This cover hides the front of the ankle, where a metal bracket joins the foot to the roll drive. Origin where the ankle's two axes cross; y forward, z up.

The bracket is 38 mm wide with a round top of 19 mm radius about the roll axis, and its front face is at y = 41. It has M3 threads at x = ±16, z = -9. The shoe's top is at z = -27.

Behind the bracket is the drive's housing, 56 mm across, its front at y = 32. The housing doesn't roll with the foot, which turns 20° either way. The shin's arch passes over the cover when the toes come up 50°: a 31.5 mm radius centred 27.5 mm above the pitch axis.

It gets kicked and scraped. One shape should fit both feet; 200 a year.

The cover is a cap over the bracket, 43 mm wide. Its side walls are 2.2 mm thick with 0.3 mm of play. The front, which takes the kicks, is 4 mm. It ends 0.3 mm above the shoe.

A thin brow, 3 mm thick and 52 mm wide, rises to z = 35 and hides the top of the drive. Below z = 16 the housing's sides still show, by up to 6.5 mm each. It stays 2 mm in front of the housing, so it doesn't rub as the foot rolls. The brow's sloping corners follow the shin's arch. With the foot rolled 20° and the toes up, the tightest corner keeps only about 1 mm, so this outline shouldn't grow.

Two M3 button screws hold it, with their heads sunk in the front wall and 2 mm of plastic under them. The front edges are rounded by 1.5 mm.

It is the same left and right. PA12 takes scrapes well, and as a printed part it is cheap to replace.

The model, in CadQuery:

```python
"""Instep cover. The origin is the brief's, but forward is -y here."""

import cadquery as cq

HIP_Z = 686
HIP_DROP = 25
THIGH = 318
SHIN = 283
ANKLE_Z = HIP_Z - HIP_DROP - THIGH - SHIN
ANKLE_FACE = 33
SHOE_H = 33
BRACKET_R = 19
BRACKET_T = 8
INSTEP_R, INSTEP_TOP = 21.5, 24
SEAM = 0.3

INSTEP_SPOTS = [(x, -9) for x in (-16, 16)]


def arch(radius, middle, bottom, start, end):
    """A round-topped block, its arc centred at height middle."""
    return (
        cq.Workplane("XZ")
        .workplane(offset=start)
        .moveTo(-radius, bottom)
        .lineTo(radius, bottom)
        .lineTo(radius, middle)
        .threePointArc((0, middle + radius), (-radius, middle))
        .close()
        .extrude(end - start)
    )


def both_sides(half):
    return half + [(-u, v) for u, v in reversed(half)]


front, low = ANKLE_FACE + BRACKET_T, SHOE_H - ANKLE_Z + SEAM

cover = (
    arch(INSTEP_R, INSTEP_TOP - INSTEP_R, low, ANKLE_FACE + 1, front + 4)
    .faces("<Y")
    .edges("not <Z")
    .fillet(1.5)
)

# brow over the drive
brow = (
    cq.Workplane("XZ")
    .workplane(offset=ANKLE_FACE + 1)
    .polyline(both_sides([(27, 16), (20, 26), (7, 35)]))
    .close()
    .extrude(3)
    .edges("|Y")
    .fillet(1)
)

result = (
    cover.union(brow)
    .cut(arch(BRACKET_R + SEAM, 0, -40, ANKLE_FACE, front))
    .copyWorkplane(cq.Workplane("XZ", origin=(0, -front - 4, 0)))
    .pushPoints(INSTEP_SPOTS)
    .cboreHole(3.4, 6.4, 2)
)
```
